Needed 300 times a year: the top end of an upright electric motor, which holds the shaft's upper bearing and carries a 4.8 kg brake of 16 N·m. Measured up from the shell's top edge, where the shell's bore is 134.8 mm, the 47 × 14 mm bearing starts at 6 mm with a 2.2 mm wave spring above it, and the brake's 144 mm flange sits at 27 mm on three M6 screws on a 124 mm circle; a 20 mm shaft passes through. Eight M6 bolts on a 154 mm circle, in four pairs 12° apart, clamp the motor with their head seats at 14 mm, and the brake's 152 mm rim overhangs them. An encoder reader hangs inside from two M4 screws at 6 mm height, 12 mm either side of a centre line and 37.5 mm out along it from the axis; this line runs midway between two pairs of the clamp bolts and through one of the brake's screws. The bearing load is about 430 N.

The loads are light, so the interfaces shape this piece. It is sand cast in A356, then turned and drilled.

A 5 mm spigot of 134.7 mm centres it in the shell. Inside, a 123 mm room ends at a floor 6 mm up, which is both the bearing's level and the face where the reader is screwed on. The 47 mm bearing bore is 16.2 mm deep, bearing plus wave spring, and closes to 36 mm at the top. The bearing can slide there, so the shaft may grow when warm.

The body is 156 mm across and solid between room and brake, with space for 15 mm of M6 thread under the brake screws.

Metal for the clamp bolts is needed only at their four pairs, so four lugs, 46 mm wide, reach out to 172 mm. The lugs stop at 21 mm, and the bolt heads, in 11 mm counterbores, end at 20 mm, clear of the brake.

The model, in CadQuery:

```python
"""Upper shield."""

import math
import cadquery as cq

SPIGOT = 0.1  # off the spigot of a shield or cover
LEAD = 0.5  # lead-in chamfer
PITCH = {3: 0.5, 4: 0.7, 5: 0.8, 6: 1, 8: 1.25, 10: 1.5, 12: 1.75}
COUNTERBORE = {6: 11, 8: 14, 10: 20}


def circle(d, count, start=0):
    """Points evenly spaced on a circle of diameter d."""
    turns = [math.radians(start + 360 * k / count) for k in range(count)]
    return [(d / 2 * math.cos(a), d / 2 * math.sin(a)) for a in turns]


STATOR_D = 135
SHRINK = 0.2  # the shell is shrunk on the stator; 0.06 of this is left at 110 C
SHELL_BORE = STATOR_D - SHRINK
TIE_BOLTS, MOTOR_BOLTS = (circle(154, 4, start) for start in (39, 51))  # M6 from above: four end in the motor's lower end, four go on into the plate that it stands on
TIE_BOLT_HOLE = 7
TIE_BOLT_SEAT = 14
SPIGOT_L = 5
UPPER_BEARING = (20, 47, 14)
SHIELD_D, SHIELD_H, SHIELD_LUG_D, SHIELD_LUG_H, SHIELD_LUG_W = 156, 27, 172, 21, 46
SHIELD_ROOM_D, SHIELD_FLOOR, SHIELD_BORE, WAVE_H = 123, 6, 36, 2.2
UPPER_SHIELD = [(SHIELD_ROOM_D, -SPIGOT_L, LEAD), (SHELL_BORE - SPIGOT, -SPIGOT_L, 1), (SHELL_BORE - SPIGOT, 0), (SHIELD_LUG_D, 0), (SHIELD_LUG_D, SHIELD_LUG_H, 1), (SHIELD_D, SHIELD_LUG_H),
                (SHIELD_D, SHIELD_H, 3), (SHIELD_BORE, SHIELD_H, LEAD), (SHIELD_BORE, SHIELD_FLOOR + UPPER_BEARING[2] + WAVE_H), (UPPER_BEARING[1], SHIELD_FLOOR + UPPER_BEARING[2] + WAVE_H),
                (UPPER_BEARING[1], SHIELD_FLOOR, LEAD), (SHIELD_ROOM_D, SHIELD_FLOOR)]
ENCODER_D = 48
READER_Y = ENCODER_D / 2 + 0.5
READER_SCREWS = [(x, READER_Y + 13) for x in (-12, 12)]  # M4
READER_TAP, BRAKE_TAP = 9, 15
BRAKE_SCREWS = circle(124, 3, 90)  # M6


def corners(points):
    """A half section with its chamfers worked out: (radius, z)."""
    out = []
    for k, (d, z, *edge) in enumerate(points):
        r = d / 2
        if not edge:
            out.append((r, z))
            continue
        for other in (points[k - 1], points[(k + 1) % len(points)]):
            dr, dz = other[0] / 2 - r, other[1] - z
            part = edge[0] / math.hypot(dr, dz)
            out.append((r + dr * part, z + dz * part))
    return [p for k, p in enumerate(out) if math.dist(p, out[k - 1]) > 1e-6]


def tap(body, spots, z, d, depth, way=-1):
    """Blind threads, drilled three pitches deeper."""
    level = cq.Workplane("XY", origin=(0, 0, z))
    body = body.copyWorkplane(level).pushPoints(spots).circle(d / 2).cutBlind(way * depth)
    return body.copyWorkplane(level).pushPoints(spots).circle((d - PITCH[d]) / 2).cutBlind(way * (depth + 3 * PITCH[d]))


def shield_outline():
    """Round, with a lug for each pair of bolts."""
    height = 4 * SHIELD_H
    bar = cq.Workplane("XY").box(2 * SHIELD_LUG_D, SHIELD_LUG_W, height)
    return (
        bar.rotate((0, 0, 0), (0, 0, 1), 45)
        .union(bar.rotate((0, 0, 0), (0, 0, 1), -45))
        .intersect(cq.Workplane("XY").cylinder(height, SHIELD_LUG_D / 2 + 1))
        .union(cq.Workplane("XY").cylinder(height, SHIELD_D / 2 + 0.5))
        .edges("|Z")
        .filter(lambda e: abs(math.hypot(e.Center().x, e.Center().y) - SHIELD_D / 2 - 0.5) < 0.01 and abs(e.Center().y) > 1)
        .fillet(7)
    )


shield = (
    cq.Workplane("XZ")
    .polyline(corners(UPPER_SHIELD))
    .close()
    .revolve(360, (0, 0, 0), (0, 1, 0))
    .intersect(shield_outline())
)
shield = (
    shield.copyWorkplane(cq.Workplane("XY", origin=(0, 0, SHIELD_H)))
    .pushPoints(TIE_BOLTS + MOTOR_BOLTS)
    .cboreHole(TIE_BOLT_HOLE, COUNTERBORE[6], SHIELD_H - TIE_BOLT_SEAT)
)
shield = tap(shield, BRAKE_SCREWS, SHIELD_H, 6, BRAKE_TAP)
shield = tap(shield, READER_SCREWS, SHIELD_FLOOR, 4, READER_TAP, way=1)

result = shield
```
